This part carries everything on a 30 g indoor quadcopter, 100,000 a year. Datum: floor, craft's centre; y to the tail, z up.

- Motors: 7 mm cans, 16 mm long, leads from the lower end; axes (±23, ±23), tops at z 19.2.
- Propellers: 15.5 mm radius, tips at z 22 to 24, 0.11 N lift each. Guard the tips from the side.
- Battery: 7 g, 17 wide, 26 long, 8 high, swelling to 17.5 x 8.7; last 5 mm only 5 thick. Swapped by hand from the tail; top at z 16.3.
- Flight board: underside z 23; 1.7 mm holes at (±17.7, 0) and (0, -17.7), 1.4 mm holes at (±14.4, 0). Plugs hang at |x| 10.8 to 14, |y| 1.1 to 5.3, down to z 17.6.
- Canopy tabs: |x| 19.8 to 20.5, with 1.5 mm holes at z 20.

It must survive a 2 m drop.

One PP injection moulding does it all: light, tough in a drop and springy enough for a battery catch. I draft the tall walls along z and leave nothing that needs a slide.

Each duct has a 32.2 mm bore, flares from z 21.4 up, where it clears the propeller's tips by 0.7 mm or more, and reaches z 24.2 to cover them. Three struts, 2 x 1.3 mm, hold a motor collar. Crush ribs on 6.8 mm grip the can, and two open legs below let the leads out and end in a foot.

The battery bay is 17.8 mm wide and 8.9 mm high at its sides, for a swollen pack. Bowed 0.8 mm straps press a fresh one upward, and a barbed tongue catches its shoulder, since friction alone would lose it in a crash.

Three 3 mm posts with 1.1 mm pilot holes take 1.4 mm thread-forming screws, and 1.2 mm dowels locate the board. The dowels' ribs run between the plugs. Bevelled 1.2 mm pegs reach out through the canopy's tabs.

CAD program (build123d, mm):

```python
"""Frame."""

from functools import cache
from math import radians, tan
from build123d import *

ARM = 23  # each rotor's axis from the centre, along x and y
DRAFT = 1
SHUT_DRAFT = 3  # where steel shuts on steel
CORNERS = {"front left": (1, -1), "front right": (-1, -1), "rear right": (-1, 1), "rear left": (1, 1)}
DUCT_Z, LIP_Z, DUCT_TOP = 16.5, 23.8, 24.2
DUCT_BORE_R, LIP_R, LIP_W = 16.1, 18.25, 0.7
DUCT_WALL = 0.7  # the least that PP fills
FLARE_Z = 21.4
GUSSET_R, GUSSET_DRAFT = 18.4, 5  # the webs rise to the lips within this cone
STRUT_W, STRUT_T, STRUT_ROOT_Z, STRUT_BLEND = 2, 1.3, 17.5, 0.7
INNER_STRUT = 240  # degrees from +x, on the rear left duct
EJECTOR_D, EJECTOR_AT, EJECTOR_RISE = 1.6, 14.6, 0.3
KNEE_T, KNEE_L, KNEE_H = 0.8, 1.6, 1.6
EYE_FROM, EYE_TO, EYE_SIDE = 3, 8.6, 2.6
WINDOW_FROM, WINDOW_TO, WINDOW_IN, WINDOW_OUT = 4.9, 7.6, -0.2, 1.8
HOOK_L, HOOK_T, HOOK_Z, HOOK_TIP = 1.2, 0.8, 16, 0
SOCKET_R, SOCKET_BORE = 4.35, 6.9  # press fit for the 7 mm can at two heights: at the stop and on the ribs
GRIP_BORE, GRIP_H, GRIP_W, GRIP_ANGLE = 6.8, 2.4, 0.9, 27  # four crush ribs, on which the collar springs oval
COLLAR_Z, COLLAR_TOP, LEAD_IN = 12, 19.1, 0.3
COLLAR_BAND = 0.1  # the collar steps out at the seam where the struts begin
LEG_W, FOOT_R, SOCKET_DRAFT = 5.3, 3.5, 0.7
STOP_Z, FOOT_FLOOR, FOOT_SLOT = 3.2, 1.3, 4.2
WEB_Z, WEB_T = 20, 1.05  # top of the webs, and the pegs' axis
POST_AT, POST_D, POST_TOP, PILOT_D = 17.7, 3, 23, 1.1
POSTS = [(POST_AT, 0), (-POST_AT, 0), (0, -POST_AT)]
PEG_D, PEG_TIP, PEG_BEVEL = 1.2, 22.4, 0.25
DOWEL_D, DOWEL_TOP, DOWELS = 1.2, 24.4, [(14.4, 0), (-14.4, 0)]  # they locate the board
BAR_Y, BAR_T, BAR_H = 24.7, 0.9, 1.3
BRIDGE_END = 8  # bridges and bar run on into the ducts' walls
RAIL_X, RAIL_Z, RAIL_END = 9.75, 13.5, 13.9
BAY_W, BAY_FLOOR, BAY_ROOF, BAY_FRONT = 17.8, 7.4, 16.3, -13  # a 17 x 8 mm cell slides in from the rear, and may swell to 17.5 x 8.7
BAY_CORNER, BAY_LEAD_IN = 0.6, 0.4
STRAP_T, STRAP_BOW = 0.8, 0.9  # the floor's straps are springs, bowed up to the cell
STRAP_CROWN = BAY_FLOOR + STRAP_BOW
FLOOR_STRAPS = [(-4.2, 3.6), (3.3, 4)]  # y, width
SKID_W, SKID_H, SKID_IN = 3.6, 0.5, 0.1  # a skid on each presses the cell to the roof, with 7 N in all: drawn free, 0.5 into the cell
ROOF_STRAPS = [(-8.8, 2.4), (8.3, 3)]  # y, width
ROOF_GAP = 10  # the rear one is two ledges, between which the mould reaches the tongue
TONGUE_W, TONGUE_T, TONGUE_Z, TONGUE_TIP, RAMP = 5, 1.2, 8.1, 14.6, 25  # its tip turns down, to lead the cell in and to be pressed by a thumb
BARB_H, BARB_LAND, BARB_ANGLE, BARB_PLAY = 0.8, 0.4, 70, 0.2  # it stands this high over the skids and clicks in behind the cell's shoulder
RIB_T, RIB_Z, OUTER_RIB_Z, CELL_STOP_Z = 0.85, 17.5, 19.2, 12  # outside the rails the cross rib ends above the motor plugs' grips
CELL_L = 26
TAPE_L = 5
ON_FLOOR = (Align.CENTER, Align.CENTER, Align.MIN)
HANGING = (Align.CENTER, Align.CENTER, Align.MAX)
DUCT_AXES = [(sx * ARM, sy * ARM) for sx, sy in CORNERS.values()]


def lean(height, angle=DRAFT):
    return height * tan(radians(angle))


def turned(points):
    """A solid of revolution about z through (radius, z) points."""
    with BuildPart() as solid:
        with BuildSketch(Plane.XZ):
            Polygon(*points, align=None)
        revolve(axis=Axis.Z)
    return solid.part


def wedge(plane, middle, width, top, bottom, reach, angle=DRAFT):
    """A wall that narrows downward, `reach` to both sides of the plane."""
    half, foot = width / 2, width / 2 - lean(top - bottom, angle)
    with BuildPart() as wall:
        with BuildSketch(plane):
            Polygon((middle - foot, bottom), (middle + foot, bottom), (middle + half, top), (middle - half, top), align=None)
        extrude(amount=reach, both=True)
    return wall.part


def on_each_duct(solid):
    """Four copies of what is drawn about the rear left rotor's axis, mirrored to each corner."""
    rear_left = solid.moved(Pos(ARM, ARM))
    rear = [rear_left, rear_left.mirror(Plane.YZ)]
    return rear + [s.mirror(Plane.XZ) for s in rear]


def strut_line(rise=0):
    """The struts' underside, as (radius, z): they slope down from the socket to the duct."""
    return [(0, STRUT_ROOT_Z + rise), (SOCKET_R + 0.2, STRUT_ROOT_Z + rise), (DUCT_BORE_R - 0.5, DUCT_Z + rise), (DUCT_BORE_R + 0.3, DUCT_Z + rise)]


@cache
def duct_core():
    """The room within a duct's wall, above the struts' underside."""
    return turned(strut_line() + [(DUCT_BORE_R + 0.4, FLARE_Z + 0.6), (LIP_R - LIP_W + 0.1, LIP_Z), (LIP_R - LIP_W + 0.1, DUCT_TOP + 1), (0, DUCT_TOP + 1)])


def leg_band():
    return wedge(Plane.XZ, 0, LEG_W + 2 * lean(COLLAR_Z / 2), COLLAR_Z, -1, SOCKET_R + 1)


@cache
def socket_room():
    """The room for the motor and its leads; x runs along the inner strut."""
    bore = SOCKET_BORE / 2
    middle = bore + lean(COLLAR_Z - STOP_Z, SOCKET_DRAFT)
    mouth = middle + lean(COLLAR_TOP - COLLAR_Z)
    with BuildPart() as rib:
        with BuildSketch(Plane.XZ):
            Polygon((GRIP_BORE / 2, COLLAR_Z), (SOCKET_R, COLLAR_Z), (SOCKET_R, COLLAR_Z + GRIP_H + 3), (GRIP_BORE / 2, COLLAR_Z + GRIP_H), align=None)
        extrude(amount=GRIP_W / 2, both=True)
    with BuildPart() as room:
        add(turned([(0, STOP_Z), (bore, STOP_Z), (middle, COLLAR_Z), (0, COLLAR_Z)]))
        with BuildSketch(Plane.YZ) as slot:
            with Locations((0, FOOT_FLOOR)):
                Rectangle(FOOT_SLOT, STOP_Z - FOOT_FLOOR, align=(Align.CENTER, Align.MIN))
            fillet(slot.vertices().group_by(Axis.Y)[0], 1.5)
        extrude(amount=bore, both=True)
        add(leg_band(), mode=Mode.INTERSECT)
        add(turned([(0, COLLAR_Z), (middle, COLLAR_Z), (mouth, COLLAR_TOP - LEAD_IN), (mouth + LEAD_IN / 2, COLLAR_TOP), (0, COLLAR_TOP)]))
        with Locations(*[Rot(Z=turn + side * GRIP_ANGLE) for turn in (0, 180) for side in (1, -1)]):
            add(rib.part, mode=Mode.SUBTRACT)
    return room.part


@cache
def eye_window():
    with BuildPart() as window:
        with Locations((WINDOW_FROM, WINDOW_IN, HOOK_Z)):
            Box(WINDOW_TO - WINDOW_FROM, WINDOW_OUT - WINDOW_IN, COLLAR_TOP - HOOK_Z, align=Align.MIN)
    return window.part


def socket():
    """A closed collar, and two legs that meet in a round foot."""
    low_r, band_r = SOCKET_R - lean(STRUT_ROOT_Z, SOCKET_DRAFT), SOCKET_R + COLLAR_BAND
    with BuildPart() as cup:
        with BuildSketch(Plane.XZ) as profile:
            Polygon((0, 0), (low_r, 0), (SOCKET_R, STRUT_ROOT_Z), (band_r, STRUT_ROOT_Z), (band_r - lean(COLLAR_TOP - STRUT_ROOT_Z), COLLAR_TOP), (0, COLLAR_TOP), align=None)
            fillet(profile.vertices().group_by(Axis.Y)[0].sort_by(Axis.X)[-1], FOOT_R)
        revolve(axis=Axis.Z)
        with BuildPart(mode=Mode.INTERSECT):
            add(leg_band())
            with Locations((0, 0, COLLAR_Z)):
                Cylinder(SOCKET_R + 1, COLLAR_TOP, align=ON_FLOOR)
    return cup.part


def struts():
    with BuildPart() as spider:
        with BuildSketch() as plan:
            with PolarLocations(0, 3):
                Rectangle(DUCT_BORE_R + 1, STRUT_W, align=(Align.MIN, Align.CENTER))
            with Locations((EYE_FROM, 0)):
                Rectangle(EYE_TO - EYE_FROM, EYE_SIDE, align=Align.MIN)
            fillet(plan.vertices().sort_by_distance((EYE_TO, EYE_SIDE, 0))[0], 0.8)
            roots = SOCKET_R - 0.1, DUCT_BORE_R + 0.1
            Circle(roots[0])
            with BuildSketch():
                Circle(DUCT_BORE_R + 2)
                Circle(roots[1], mode=Mode.SUBTRACT)
            fillet(plan.vertices().filter_by(lambda v: any(abs(Vector(v).length - r) < 0.01 for r in roots)), STRUT_BLEND)
        extrude(amount=COLLAR_TOP)
        add(turned(strut_line() + strut_line(STRUT_T)[::-1]), mode=Mode.INTERSECT)
        with Locations((0, 0, DUCT_Z + STRUT_T / 2)):
            with PolarLocations(EJECTOR_AT, 3):
                Cylinder(EJECTOR_D / 2, STRUT_T / 2 + EJECTOR_RISE, align=ON_FLOOR)  # level pads for the ejector pins
        with BuildPart(mode=Mode.PRIVATE) as knee:
            with BuildSketch(Plane.XZ):
                root, top = SOCKET_R - 0.2, STRUT_ROOT_Z + 0.2
                Polygon((root, top - KNEE_H), (SOCKET_R + 0.2, top - KNEE_H), (root + KNEE_L, top - 0.4), (root + KNEE_L, top), (root, top), align=None)
            extrude(amount=KNEE_T / 2, both=True)
        with PolarLocations(0, 2, 120, 240):
            add(knee.part)
        with BuildSketch(Plane.YZ.offset(WINDOW_TO - HOOK_L - 0.1)):  # the hook under the eye
            Polygon((HOOK_TIP, HOOK_Z - HOOK_T), (EYE_SIDE - 0.05, HOOK_Z - HOOK_T), (EYE_SIDE - 0.05, STRUT_ROOT_Z + 0.2), (WINDOW_OUT, STRUT_ROOT_Z + 0.2),
                    (WINDOW_OUT, HOOK_Z), (HOOK_TIP, HOOK_Z), align=None)
        extrude(amount=HOOK_L)
        add(eye_window(), mode=Mode.SUBTRACT)
    return spider.part


@cache
def duct():
    """The rear left duct about its axis, with struts and socket."""
    inner, outer = DUCT_BORE_R + lean(FLARE_Z - DUCT_Z), DUCT_BORE_R + DUCT_WALL
    waist = (outer + lean(FLARE_Z - DUCT_Z, 2), FLARE_Z)
    with BuildPart() as ring:
        with BuildSketch(Plane.XZ):
            with BuildLine():
                wall = Polyline(waist, (outer, DUCT_Z), (DUCT_BORE_R, DUCT_Z), (inner, FLARE_Z))
                TangentArc((inner, FLARE_Z), (LIP_R - LIP_W, DUCT_TOP), tangent=wall % 1)
                Line((LIP_R - LIP_W, DUCT_TOP), (LIP_R - 0.35, DUCT_TOP))
                RadiusArc((LIP_R - 0.35, DUCT_TOP), (LIP_R, LIP_Z), 0.45)
                Line((LIP_R, LIP_Z), (LIP_R - 0.1, LIP_Z - 0.25))
                TangentArc(waist, (LIP_R - 0.1, LIP_Z - 0.25), tangent=-(wall % 0))
            make_face()
        revolve(axis=Axis.Z)
        with Locations(Rot(Z=INNER_STRUT)):
            add(struts())
            add(socket())
            add(socket_room(), mode=Mode.SUBTRACT)
    return ring.part


@cache
def web_room():
    """The room above the webs, between the ducts."""
    with BuildPart() as room:
        add(wedge(Plane.YZ, 0, 2 * ARM, LIP_Z + 1, WEB_Z, ARM + 2, SHUT_DRAFT))
        add(wedge(Plane.XZ, 0, 2 * ARM + 2, LIP_Z + 1, WEB_Z, ARM + 2, SHUT_DRAFT), mode=Mode.INTERSECT)
        with Locations(*[(x, y, WEB_Z - 1) for x, y in DUCT_AXES]):
            Cone(GUSSET_R + lean(LIP_Z - WEB_Z + 1, GUSSET_DRAFT), GUSSET_R - lean(2, GUSSET_DRAFT), LIP_Z - WEB_Z + 3, align=ON_FLOOR, mode=Mode.SUBTRACT)
    return room.part


def strap_band(y, width, face):
    """A slice across the cage that is `width` wide at the height `face`."""
    return wedge(Plane.YZ, y, width + 2 * lean(WEB_Z - face, SHUT_DRAFT), WEB_Z, BAY_FLOOR - 2 * STRAP_T, RAIL_X + 1, SHUT_DRAFT)


def stirrup(half, floor, corner):
    """The cage's outline across y: drafted sides, `half` from the middle at the webs' top, and a floor that is bowed up."""
    foot = half - lean(WEB_Z - floor)
    with BuildSketch() as outline:
        with BuildLine():
            ThreePointArc((-foot, floor), (0, floor + STRAP_BOW), (foot, floor))
            Polyline((foot, floor), (half + lean(1), WEB_Z + 1), (-half - lean(1), WEB_Z + 1), (-foot, floor))
        make_face()
        fillet(outline.vertices().group_by(Axis.Y)[0], corner)
    return outline.sketch


def floor_room(y, width):
    """The room above one of the floor's straps. It flares to the rear, which leads the cell in."""
    half = BAY_W / 2 + lean(WEB_Z - BAY_FLOOR)
    rear = Plane((0, y + width / 2 - lean(BAY_FLOOR, SHUT_DRAFT), 0), x_dir=(1, 0, 0), z_dir=(0, -1, lean(1, SHUT_DRAFT)))
    with BuildPart() as room:
        with BuildSketch(Plane.XZ):
            add(stirrup(half, BAY_FLOOR, BAY_CORNER))
        extrude(amount=RAIL_END, both=True)
        for ahead, grow in ((2 * BAY_LEAD_IN, -BAY_LEAD_IN / 4), (-BAY_LEAD_IN, 1.5 * BAY_LEAD_IN)):
            with BuildSketch(rear.offset(ahead)):
                add(stirrup(half + grow, BAY_FLOOR - grow, BAY_CORNER + grow))
        loft()
        add(strap_band(y, width, BAY_FLOOR), mode=Mode.INTERSECT)
    return room.part


def floor_strap(y, width):
    with BuildPart() as strap:
        with BuildSketch(Plane.XZ):
            add(stirrup(RAIL_X + WEB_T / 2, BAY_FLOOR - STRAP_T, BAY_CORNER + STRAP_T / 2))
        extrude(amount=RAIL_END, both=True)
        add(strap_band(y, width, BAY_FLOOR), mode=Mode.INTERSECT)
    return strap.part


def roof_room(y, width):
    """The room above one of the roof's straps."""
    with BuildPart() as room:
        add(wedge(Plane.XZ, 0, BAY_W + 2 * lean(WEB_Z - BAY_FLOOR), WEB_Z, BAY_ROOF + STRAP_T, RAIL_END))
        add(strap_band(y, width, BAY_ROOF), mode=Mode.INTERSECT)
    return room.part


def roof_strap(y, width):
    with BuildPart() as strap:
        add(wedge(Plane.XZ, 0, 2 * RAIL_X + WEB_T, WEB_Z, BAY_ROOF, RAIL_END))
        add(strap_band(y, width, BAY_ROOF), mode=Mode.INTERSECT)
        chamfer(strap.faces().sort_by(Axis.Z)[0].edges().sort_by(Axis.Y)[-1], BAY_LEAD_IN)
    return strap.part


def skid(y, width):
    """Its ramp lies along the strap's lead-in, and lifts the cell."""
    top, front, rear = STRAP_CROWN + SKID_H, y - width / 2 + SKID_IN, y + width / 2 - SKID_IN
    side = [(front, TONGUE_Z - STRAP_T / 2), (rear, TONGUE_Z - STRAP_T / 2), (rear, TONGUE_Z - 0.05), (rear - lean(top - TONGUE_Z, 90 - RAMP), top), (front + SKID_H, top), (front, TONGUE_Z)]
    with BuildPart() as pad:
        with BuildSketch(Plane.YZ):
            Polygon(*side, align=None)
        extrude(amount=SKID_W / 2, both=True)
    return pad.part


def tongue_line():
    """The tongue's upper side as (y, z): root, the barb's foot, crest and end of its land, the ramp's middle and the tip."""
    top, shoulder = STRAP_CROWN + SKID_H + BARB_H, BAY_FRONT + CELL_L - TAPE_L
    crest = shoulder + BARB_PLAY + lean(BARB_H, 90 - BARB_ANGLE)
    foot, land = crest - lean(top - TONGUE_Z, 90 - BARB_ANGLE), crest + BARB_LAND
    return [(FLOOR_STRAPS[1][0], TONGUE_Z), (foot, TONGUE_Z), (crest, top), (land, top), (land + lean(top - TONGUE_Z, 90 - RAMP), TONGUE_Z), (TONGUE_TIP, top - lean(TONGUE_TIP - land, RAMP))]


def tongue():
    """The cell's catch. It rides on the rear strap, so its barb follows a thin or a swollen cell."""
    root, foot, crest, land, knee, tip = tongue_line()
    with BuildPart() as catch:
        with BuildSketch(Plane.YZ):
            Polygon(*[(y, z - TONGUE_T) for y, z in (root, knee, tip)], tip, land, crest, foot, root, align=None)
        extrude(amount=TONGUE_W / 2, both=True)
    return catch.part


def rail(side):
    """One side wall of the cage, bevelled at the mouth."""
    with BuildPart() as wall:
        add(wedge(Plane.XZ, side * RAIL_X, WEB_T + 2 * lean(LIP_Z - WEB_Z), LIP_Z, RAIL_Z, RAIL_END))
        chamfer(wall.faces().sort_by(Axis.Y)[-1].edges().sort_by(lambda e: side * e.center().X)[0], BAY_LEAD_IN)
    return wall.part


def webs():
    """Bridges between the ducts, and the battery cage."""
    root, outflow = WEB_T + 2 * lean(LIP_Z - WEB_Z), DUCT_BORE_R + 0.1
    with BuildPart() as web:
        for side in (1, -1):
            add(wedge(Plane.XZ, side * POST_AT, root, LIP_Z, DUCT_Z, BRIDGE_END))
            add(rail(side))
        add(wedge(Plane.YZ, -POST_AT, root, LIP_Z, DUCT_Z, BRIDGE_END))
        add(wedge(Plane.YZ, BAY_FRONT - WEB_T / 2, root, LIP_Z, CELL_STOP_Z, RAIL_X))
        add(wedge(Plane.YZ, 0, RIB_T, WEB_Z, RIB_Z, RAIL_X))
        add(web_room(), mode=Mode.SUBTRACT)
        for strap in FLOOR_STRAPS:
            add(floor_strap(*strap))
            add(floor_room(*strap), mode=Mode.SUBTRACT)
            add(skid(*strap))
        for strap in ROOF_STRAPS:
            add(roof_strap(*strap))
            add(roof_room(*strap), mode=Mode.SUBTRACT)
        with Locations((0, ROOF_STRAPS[1][0], BAY_ROOF)):
            Box(ROOF_GAP, ROOF_STRAPS[1][1] + 1, 2 * STRAP_T + 1, mode=Mode.SUBTRACT)
        add(tongue())
        with Locations((0, BAR_Y, LIP_Z)):
            Box(2 * BRIDGE_END, BAR_T, BAR_H, align=HANGING)
        with Locations(*DUCT_AXES):
            add(duct_core(), mode=Mode.SUBTRACT)
            add(turned([(0, DUCT_Z), (outflow, DUCT_Z), (outflow + lean(DUCT_Z), 0), (0, 0)]), mode=Mode.SUBTRACT)  # the cage's corners keep out of the ducts' air
    return web.part


def outer_rib():
    """From the rail to the post, between two motor sockets. It bears the board and carries its dowel."""
    half, pin = RIB_T / 2 + lean(POST_TOP - WEB_Z) / 2, DOWEL_D / 2
    side = [(half - lean(WEB_Z - OUTER_RIB_Z), OUTER_RIB_Z), (half, WEB_Z), (half - lean(POST_TOP - WEB_Z), POST_TOP)]
    with BuildPart() as rib:
        with BuildSketch(Plane.YZ.offset(RAIL_X)):
            Polygon(*side, *[(-y, z) for y, z in side[::-1]], align=None)
        extrude(amount=POST_AT - RAIL_X)
        with Locations(DOWELS[0]):
            add(turned([(0, OUTER_RIB_Z), (pin, OUTER_RIB_Z), (pin + lean(POST_TOP - WEB_Z), WEB_Z), (pin, POST_TOP), (pin, DOWEL_TOP - LEAD_IN), (pin - LEAD_IN, DOWEL_TOP), (0, DOWEL_TOP)]))
    return rib.part


def peg():
    with BuildPart() as pin:
        with Locations(Location((POST_AT, 0, WEB_Z), (0, 90, 0))):
            Cylinder(PEG_D / 2, PEG_TIP - POST_AT, align=ON_FLOOR)
        chamfer(pin.faces().sort_by(Axis.X)[-1].edges(), PEG_BEVEL)
    return pin.part


@cache
def make_frame():
    radius = POST_D / 2
    with BuildPart() as frame:
        add(webs())
        add(on_each_duct(duct()))
        with Locations(*POSTS):
            add(turned([(0, DUCT_Z), (radius - lean(WEB_Z - DUCT_Z), DUCT_Z), (radius, WEB_Z), (radius - lean(POST_TOP - WEB_Z), POST_TOP), (0, POST_TOP)]))
        with PolarLocations(0, 2):
            add(outer_rib())
            add(peg())
        with Locations(*[(x, y, POST_TOP) for x, y in POSTS]):
            CounterSinkHole(PILOT_D / 2, PILOT_D / 2 + 0.2, POST_TOP - DUCT_Z + 1, 90)
    return frame.part


result = make_frame()
```
